The turning outer half of a drone's direct-drive motor joins the magnets to the propeller hub and should also move air through the windings. Heights count from the fixed base's top, which is about 91 mm across: the magnet ring, 87.95 mm outside, lies from 8 to 30 mm; the windings reach 32.5 mm up and 40 mm out; a wave spring on the upper bearing, up to 15.8 mm across, needs a face at 32.8 mm; the steel shaft is 12.51 mm across and has a 16 mm head that rests on the piece at 41 mm, where the hub also sits, on M4 screws 12 mm and 15 mm off the two centre lines. It runs at up to 4,300 rpm with 5.5 N m and 150 N of lift, gets wet, and 2,000 a year are wanted.

Balance and a true bore matter most at 4,300 rpm, so I turn the bell from 6061 bar and mill only the air passages and screw holes. The bore is 88 mm for the bonded magnet ring and steps in to 86 mm at 30 mm, where the ring stops. The outside is 91 mm, flush with the base, which leaves a 1.5 mm wall backed by the ring.

The middle of the roof is a boss 47 mm across and 6 mm thick, enough to keep 2.3 mm of metal outside the M4 threads. Torque goes from the magnets through the roof to the hub, so the shaft carries none. The shaft is pressed in with 0.04 mm of interference, and its head takes the lift.

Round the boss the roof is milled down to 2.5 mm, leaving eight vanes 2 mm thick that clear the windings by 2.5 mm. They throw air out through eight 3 mm slits, one between each pair, and draw it in at the 2 mm gap above the base.

The part in CadQuery (millimetres):

```python
"""Bell. z = 0 lies 6 mm below the fixed base's top, so each z here is 6 mm more than the height above that top."""

import cadquery as cq

MOTOR_D = 91
POST_TOP = 38
BEARING_RING = 15.8
BELL_SEAT = 12.51
PRELOAD_GAP, LEAD_IN = 0.8, 0.4  # for the wave spring on the upper bearing; chamfer at the seats
STATOR_H = 20
STATOR_Z = 15
BELL_Z, BELL_TOP, BELL_BORE, BELL_ROOF, BELL_BOSS_D, BELL_BOSS_T = 8, 47, 88, 2.5, 47, 6
VANES, VANE_T, VANE_FILLET = 8, 2, 5.2  # under the roof; they draw air in at the rim and up through the windings
SLIT_Z, SLIT_W, SLIT_CUTTER, SLIT_R = 41.2, 3, 32, 56  # the air's way out, one between two vanes
HUB_SCREWS = [(x, y) for x in (-12, 12) for y in (-15, 15)]


def half_section(points):
    """The face that is revolved for a round piece, from (diameter, position along the axis)."""
    return cq.Workplane("XZ").polyline([(d / 2, s) for d, s in points]).close()


BELL_OUTSIDE = [(MOTOR_D - 2, BELL_TOP), (MOTOR_D, BELL_TOP - 1), (MOTOR_D, BELL_Z)]
RING_TOP = STATOR_Z + STATOR_H + 1
BELL_STEP = BELL_BORE - 2
BELL_INSIDE = [(BELL_BORE + 0.8, BELL_Z), (BELL_BORE, BELL_Z + 0.4), (BELL_BORE, RING_TOP), (BELL_STEP, RING_TOP)]
BELL_FOOT, BELL_CEILING = POST_TOP + PRELOAD_GAP, BELL_TOP - BELL_BOSS_T
BELL_FACE = [(BELL_STEP, BELL_CEILING), (BEARING_RING, BELL_CEILING), (BEARING_RING, BELL_FOOT)]
BELL_HOLE = BELL_SEAT - 0.04


def vane_pockets():
    depth = BELL_BOSS_T - BELL_ROOF
    ceiling = cq.Workplane("XY", origin=(0, 0, BELL_CEILING))
    vanes = ceiling.polarArray(BELL_STEP / 4 + 5, 0, 360, VANES).rect(BELL_STEP / 2, VANE_T).extrude(depth)
    ring = ceiling.circle(BELL_STEP / 2).circle(BELL_BOSS_D / 2).extrude(depth)
    return ring.cut(vanes).edges("|Z").fillet(VANE_FILLET)


section = half_section([(BELL_HOLE, BELL_TOP - LEAD_IN), (BELL_HOLE + 2 * LEAD_IN, BELL_TOP), *BELL_OUTSIDE, *BELL_INSIDE, *BELL_FACE, (BELL_HOLE, BELL_FOOT)])
slits = (
    cq.Workplane("XY", origin=(0, 0, SLIT_Z))
    .polarArray(SLIT_R, 180 / VANES, 360, VANES)
    .circle(SLIT_CUTTER / 2)
    .extrude(SLIT_W)
)
bell = (
    section.revolve(360, (0, 0, 0), (0, 1, 0))
    .cut(vane_pockets())
    .cut(slits)
    .copyWorkplane(cq.Workplane("XY", origin=(0, 0, BELL_TOP)))
    .pushPoints(HUB_SCREWS)
    .hole(4, BELL_BOSS_T + 1)
)

result = bell
```
